Between a vacuum's dust bin and the well it stands in, dirty air crosses a gap. This part seals it.

- Datum: centre of the opening. The bin's opening is 58 × 14 mm, the well's 60.1 × 16.1 mm.
- Both faces are flat and parallel, 1.5 mm apart, and lean 0.7° from the upright. The well's rim is 18.3 mm above the datum.
- The part stays on the bin, which slides in from above and is lifted out by hand, about once a week.
- It should press on the well with no more than 5 N, so that the bin comes out easily.
- Suction up to 8 kPa; dust, hair and some damp. It must not narrow the air's way.
- One per machine, 50,000 a year.

A soft seal can follow both faces without a clamp, so this is a flat ring cut from half-closed EPDM foam.

It is 2 mm thick and is squeezed to 1.5 mm, a quarter of its height. The foam then presses with about 8 kPa. The ring's area is some 464 mm², which gives 3.7 N, inside the limit.

The hole is 60 × 16 mm. It clears the bin's opening by 1 mm all round, so the edge stays out of the air stream and catches less hair. The ring is 3 mm wide, giving 66 × 22 mm outside, with corners of 4 mm inside and 7 mm outside to keep that width constant.

The bin slides past the well's face on its way, so the foam rubs until it is out of the well. The taper only eases the squeeze: it would take some 41 mm of lift to free the foam, and the ring's lower edge passes the well's rim after about 29 mm. The foam's wear is to be tested.

The model, in CadQuery:

```python
"""Inlet gasket."""

import cadquery as cq

INLET_SIZE = (60, 16)


def oblong(w, h, r, thick):
    return cq.Workplane("XY").rect(w, h).extrude(thick).edges("|Z").fillet(r)


def gasket_outline(size, r):
    return (size[0] + 6, size[1] + 6, r + 3), (*size, r)


GASKET_T = 2    # soft half-closed EPDM foam, 8 kPa at a quarter's squeeze
INLET_GASKET = gasket_outline(INLET_SIZE, 4)
outline = oblong(*INLET_GASKET[0], GASKET_T)
hole = oblong(*INLET_GASKET[1], GASKET_T)

result = outline.cut(hole)
```
